This part carries a small rotary module on a machine's two M8 lugs, which touch its rear face at (−28, 38) and (141, −64) mm from the output axis, right and up as seen from the front; it must shift 5 mm sideways either way, within 240 × 210 mm. Behind it sit a bearing housing (33 mm pilot, six M5 on a 58 mm circle from 0°), two motor cheeks (M5 at x 54 and 75, y ±36.5, each with a 3 mm dowel 8.5 further right), three 8 mm standoffs with M5 threads (radius 52.3 at 71.5°, −78° and 228°) and a bracket (M3 at x 38, y −66.5 and −85.5), while two 13 mm rest posts with 8 mm stems, 5.5 long and held by M4 from behind, stand in front at radius 113.5, at 3.5° and −86.5°. A foot sweeps 6 mm in front of it, the output carries 40 N 61 mm ahead, the motor mount puts 12 N m on it, and 200 are needed a year in clean air.

Everything bolts to one flat piece, so I mill it from 6061 plate and anodise it black. The pilot bore, dowel holes and standoff seats are cut from the rear in one set-up, which keeps their places true to each other. The rear face is milled flat in the same set-up: the housing and the cheeks both stand on it, and that keeps shaft and motor parallel.

The thickness is 8 mm. A 5 mm counterbore sinks an M5 cap head flush, clear of the foot, and leaves 3 mm under the cheek screws. Under the standoff screws 2 mm remains, because their seats take 1 mm from behind. The housing's screws are countersunk. Dowel and bracket holes stay blind, so the front is closed there.

The outline is 204 × 189 mm. The lower post's rim ends 1.2 mm inside the bottom edge, and the right-hand slot ends 4 mm inside its edge. Both host slots are 22 × 10 mm, which gives an M8 bolt 7 mm each way. An M8 cap head stands 8 mm proud there, and the foot sweeps at 6 mm. Between the posts it passes only the right-hand bolt, so it must stay within 140 mm of the output axis.

The model, in build123d:

```python
"""Base plate. Origin on the output axis; the front face is z = 0."""

import math
from build123d import *

EDGE = 0.3  # broken edge
DRILL_POINT = 140
PITCH = {3: 0.5, 4: 0.7, 5: 0.8, 10: 1.5}
TAP_DRILL = {3: 2.5, 4: 3.3, 5: 4.2, 10: 8.5}
CLEARANCE = {3: 3.4, 4: 4.5, 5: 5.5}
FLAT_HEAD = {3: (6.72, 2), 5: (11.2, 3)}
PIN_TIGHT = 2.98
PLATE_W, PLATE_H, PLATE_T, PLATE_CORNER = 204, 189, 8, 2
AXIS_X, AXIS_Z = 48, 121  # the output axis, from the left and the lower edge
HOST_SLOTS, HOST_SLOT_L, HOST_SLOT_W = [(-28, 38), (141, -64)], 22, 10  # for the host's M8 or 3/8 inch bolts
PILOT_D = 33
HOUSING_CIRCLE, HOUSING_SCREWS = 58, 6
CBORE_D, CBORE_DEPTH = 9.5, 5
SWING = 90
POST_R, POST_ANGLE = 113.5, 3.5
POST_SEAT_D = 8.1
POST_SEAT = 5.8
POST_THREAD = 4
MOUNT_XS, MOUNT_Z = (54, 75), 36.5
DOWEL_BESIDE = 8.5
DOWEL_IN = 4.5
DOWEL_XS = [x + DOWEL_BESIDE for x in MOUNT_XS]
PIN_ROOM = 0.8  # a dowel's hole runs this far past it
STANDOFF_R = 52.3
STANDOFF_ANGLES = (71.5, -78, 228)
STANDOFF_SEAT_D = 8.1
STANDOFF_SEAT = 1
SOCKET_AT = (20, -76)
BRACKET_SCREW_X, BRACKET_SCREW_PITCH, BRACKET_TAP = 18, 19, 5


def polar(radius, angle):
    return radius * math.cos(math.radians(angle)), radius * math.sin(math.radians(angle))


def ring(circle, count, start=0):
    return [polar(circle / 2, start + 360 * k / count) for k in range(count)]


def drill_depth(thread, depth):
    """A blind tapped hole is drilled two pitches deeper than its thread."""
    return depth + 2 * PITCH[thread]


def point_length(d):
    return d / 2 / math.tan(math.radians(DRILL_POINT / 2))


HOUSING_HOLES = ring(HOUSING_CIRCLE, HOUSING_SCREWS)
MOUNT_HOLES = [(x, side * MOUNT_Z) for side in (1, -1) for x in MOUNT_XS]
DOWEL_HOLES = [(x, side * MOUNT_Z) for side in (1, -1) for x in DOWEL_XS]
STANDOFF_HOLES = [polar(STANDOFF_R, angle) for angle in STANDOFF_ANGLES]
POST_HOLES = [polar(POST_R, POST_ANGLE), polar(POST_R, POST_ANGLE - SWING)]
BRACKET_HOLES = [(SOCKET_AT[0] + BRACKET_SCREW_X, SOCKET_AT[1] + side * BRACKET_SCREW_PITCH / 2) for side in (1, -1)]


def chamfered(corners):
    """(radius, z) points of a closed run of corners, with their chamfers cut."""
    plain = [Vector(corner[0] / 2, corner[1]) for corner in corners]
    points = []
    for k, corner in enumerate(corners):
        if len(corner) == 2:
            points.append(plain[k])
        else:
            points += [plain[k] + (plain[n % len(plain)] - plain[k]).normalized() * corner[2] for n in (k - 1, k + 1)]
    return [(point.X, point.Y) for point in points]


def half_section(outside, inside=None):
    """The sketch that a round piece is revolved from."""
    inside = inside or [(0, outside[0][1]), (0, outside[-1][1])]
    with BuildSketch(Plane.XZ) as section:
        Polygon(*dict.fromkeys(chamfered([*outside, *reversed(inside)])), align=None)
    return section.sketch


def blind_hole(d, depth):
    """What a drill and a chamfer take out, from z = 0 down."""
    with BuildPart() as hole:
        revolve(half_section([(0, -depth - point_length(d)), (d, -depth), (d, -EDGE), (d + 2 * EDGE, 0)]), Axis.Z)
    return hole.part


def tapped_hole(thread, depth):
    """A blind tapped hole, from z = 0 down."""
    with BuildPart() as hole:
        revolve(half_section([(thread, -depth), (thread, -EDGE), (thread + 2 * EDGE, 0)]), Axis.Z)
        add(blind_hole(TAP_DRILL[thread], drill_depth(thread, depth)))
    return hole.part


with BuildPart() as plate:
    with BuildSketch():
        with Locations((PLATE_W / 2 - AXIS_X, PLATE_H / 2 - AXIS_Z)):
            RectangleRounded(PLATE_W, PLATE_H, PLATE_CORNER)
        Circle(PILOT_D / 2, mode=Mode.SUBTRACT)
        with Locations(*HOST_SLOTS):
            SlotOverall(HOST_SLOT_L, HOST_SLOT_W, mode=Mode.SUBTRACT)
    extrude(amount=-PLATE_T)
    levels = plate.edges().group_by(Axis.Z)
    chamfer(levels[0] + levels[-1], EDGE)
    with Locations(*HOUSING_HOLES):
        CounterSinkHole(CLEARANCE[5] / 2, FLAT_HEAD[5][0] / 2, counter_sink_angle=90)
    with Locations(*MOUNT_HOLES, *STANDOFF_HOLES):
        CounterBoreHole(CLEARANCE[5] / 2, CBORE_D / 2, CBORE_DEPTH)
    with Locations(*POST_HOLES):
        CounterSinkHole(POST_SEAT_D / 2, POST_SEAT_D / 2 + EDGE, POST_SEAT, 90)
        Hole(CLEARANCE[POST_THREAD] / 2)
    # Standoff seats, dowel holes and the bracket's threads in the rear face
    with Locations(*[Location((x, y, -PLATE_T), (180, 0, 0)) for x, y in STANDOFF_HOLES]):
        CounterSinkHole(STANDOFF_SEAT_D / 2, STANDOFF_SEAT_D / 2 + EDGE, STANDOFF_SEAT, 90)
    with Locations(*[Location((x, y, -PLATE_T), (180, 0, 0)) for x, y in DOWEL_HOLES]):
        add(blind_hole(PIN_TIGHT, DOWEL_IN + PIN_ROOM), mode=Mode.SUBTRACT)
    with Locations(*[Location((x, y, -PLATE_T), (180, 0, 0)) for x, y in BRACKET_HOLES]):
        add(tapped_hole(3, BRACKET_TAP), mode=Mode.SUBTRACT)

result = plate.part
```
